- Lengthwise wall beside the turning drive module of a transport vehicle, one each side. 60 a year.
- Datum: steering axis at floor level, x forward. The wall's inner face lies 380 mm from the axis.
- Welds to the deck (underside at 495), back wall at x −880, nose wall at x 690, cross walls at x ±385 to ±400, a bearing plate at heights 439 to 464, and outside a floor at heights 60 to 68, x −420 to 340.
- Casters turn at x 520 and −710, 420 from the centreline. Their wheels trail that axis by 70 and sweep a radius of 165. Their pads, 20 mm thick and welded under the wall, end at height 270; each pushes up with 14.9 kN. The rear pads reach from x −880 to −585.
- Cables up to 17 mm thick cross near x 0 and x 600 at height 390, and between x −860 and −690 at heights 320 to 445.
- An electrical plate needs M8 threads at x −406 and 326, heights 150 and 323.
- Grease nipples M6 × 1 at x 270 and 300, height 350, in the left wall only.
- Dry hall.

The wall must be deep beside the drive module and shallow over the casters. I cut it from 15 mm S235 plate by laser, since it is flat and gets welded on most edges.

Between x −535 and 345 it reaches down to 60 mm above the floor. Beyond that it stops at 270 mm, on top of the caster pads. Each step stands 175 mm from a caster axis along x, so the wheels clear it by at least 10 mm.

At the front step a caster's 14.9 kN has a lever of 245 mm when its wheels are swung forward: 3.7 kN·m on a section 225 × 15 mm gives 29 MPa. Behind, the large cable window weakens the wall, and the back wall is no prop, since it stands on no wheel. The caster pad bridges the window, together with the strip of wall 30 mm high that is welded on it. Swung back, the wheels push up 115 mm behind the window's front edge, which makes 1.7 kN·m. The strip and only 100 × 20 mm of the pad have a section modulus of 9.3 cm³, which gives 184 MPa at the strip's top edge, where S235 of that thickness yields at 235 MPa. The deck's share is left out.

Two windows of 140 × 64 mm and one of 200 × 150 mm pass the cables. Their corners are rounded to 25 mm, and a pair of 9 mm holes under each takes cable ties. The M8 and M6 holes are drilled and tapped through.

The part in CadQuery (millimetres):

```python
"""Front web."""

import cadquery as cq

DECK = 520
DECK_T = 25
WALL = 10
WEB_T = 15
HEAVY_T = 20
UNDER = DECK - DECK_T
BELLY = 60
LANE_Z = 400
NOSE_LANE = 100
CORRIDOR = -840
LANE_SIZE = (140, 64, 25)
CORRIDOR_SIZE = (200, 150, 25)
FRONT_NOSE, FRONT_BACK = 700, -900
FRONT_LANES, CORRIDOR_AT = [(x, LANE_Z - 10) for x in (0, FRONT_NOSE - NOSE_LANE)], (CORRIDOR + 75, 375)
CASTER_H = 250
CASTER_SETBACK = 180
BACK_CASTER = -710
CASTER_ROOM = 175
NIPPLE_D = 6
GREASE_POINTS = [(300, 350), (270, 350)]  # x from the steering axis, and height: for the steering ring and the portal ring; both webs get the holes, only the left one the nipples
PLATE_Z0 = 95
PLATE_Z1 = 335
LONG_PLATE = 760
FRONT_PLATE_X = -40


def moved(points, by):
    return [(x + by[0], y + by[1]) for x, y in points]


def windows(size, places):
    width, height, radius = size
    return (
        cq.Workplane("XY")
        .pushPoints(places)
        .box(width, height, WEB_T, centered=(True, True, False))
        .edges("|Z")
        .fillet(radius)
    )


def plate_bolts(length):
    return [(a * (length / 2 - 14), z) for a in (1, -1) for z in (PLATE_Z0 + 55, PLATE_Z1 - 12)]


def web(x0, x1, keel, lanes, bolts, grease_points):
    """A lengthwise web, cut back over the casters. Drawn lying flat: x forward, y up from the floor, thickness along z."""
    k0, k1 = keel
    shoulder = CASTER_H + HEAVY_T
    plate = (
        cq.Workplane("XY")
        .polyline([
            (x0, UNDER), (x0, shoulder), (k0, shoulder), (k0, BELLY),
            (k1, BELLY), (k1, shoulder), (x1, shoulder), (x1, UNDER),
        ])
        .close()
        .extrude(WEB_T)
    )
    ties = []
    for size, places in lanes.items():
        plate = plate.cut(windows(size, places))
        ties += [(x + s * 25, z - size[1] / 2 - 16) for x, z in places for s in (1, -1)]  # for the ties that relieve the cables
    return (
        plate.faces(">Z").workplane(origin=(0, 0, WEB_T))
        .pushPoints(ties).hole(9)
        .pushPoints(bolts).hole(8)
        .pushPoints(grease_points).hole(NIPPLE_D)
    )


FRONT_KEEL = FRONT_NOSE - CASTER_SETBACK - CASTER_ROOM

lanes = {LANE_SIZE: FRONT_LANES, CORRIDOR_SIZE: [CORRIDOR_AT]}

result = web(FRONT_BACK + HEAVY_T, FRONT_NOSE - WALL, (BACK_CASTER + CASTER_ROOM, FRONT_KEEL), lanes, moved(plate_bolts(LONG_PLATE), (FRONT_PLATE_X, 0)), GREASE_POINTS)
```
